- Purpose: pass the pull of an anchor line from one eye bolt into the plastic hull of a buoy.
- Datum: the eye bolt's axis, on the face where its collar bears (25 mm across). The shank is M10, with a nut on the far side.
- Hull side: three M10 bolts on a radius of 35 mm, at 0°, 120° and 240°, through spacers 20 mm across. Their threads sit in moulded plastic and may stray by some 0.3 mm.
- Load: 500 N from any side, from level to plumb, acting at worst at the foot of the eye's ring, 40.5 mm below the datum face.
- Room: a round hollow of 66 mm radius.
- In damp air and splashes, just above fresh water, and out of sight for months.
- 300 a year.

A level pull tries to tip the eye, so the three bolts must work as push and pull whatever its direction. A rounded triangle joins them with the least sheet. Its corners have a radius of 16 mm around each bolt, which covers the spacers and reaches 51 mm from the centre, well inside the hollow.

It is flat, so laser cutting and tumbling finish it. Stainless 316 suits a part that stays damp and unseen.

The thickness is 5 mm. The moment at mid-plate is 500 N × 43 mm = 21,500 N mm. Across the centre and one bolt hole some 63 mm of width is left, or 264 mm³. Even if this one section took it all, that is 81 MPa.

All four holes are 10.6 mm, which gives the M10 bolts room for the threads' scatter.

The model, in build123d:

```python
"""Mooring plate. Three bolts take the line's pull from any side as push and pull on the hull's wall."""

import math
from build123d import *

CORNERS = (0, 120, 240)  # the angles of the three bolts
MOOR_BOLT_R = 35
MOOR_PLATE_T = 5
MOOR_EDGE = 16
MOOR_HOLE = 10.6
CUT = Mode.SUBTRACT


def polar(r, a, z=0):
    return Vector(r * math.cos(math.radians(a)), r * math.sin(math.radians(a)), z)


MOOR_BOLTS = [polar(MOOR_BOLT_R, a) for a in CORNERS]

with BuildPart() as part:
    with BuildSketch() as plan:
        RegularPolygon(MOOR_BOLT_R + 2 * MOOR_EDGE, len(MOOR_BOLTS))
        fillet(plan.vertices(), MOOR_EDGE)
        with Locations((0, 0), *MOOR_BOLTS):
            Circle(MOOR_HOLE / 2, mode=CUT)
    extrude(amount=MOOR_PLATE_T)

result = part.part
```
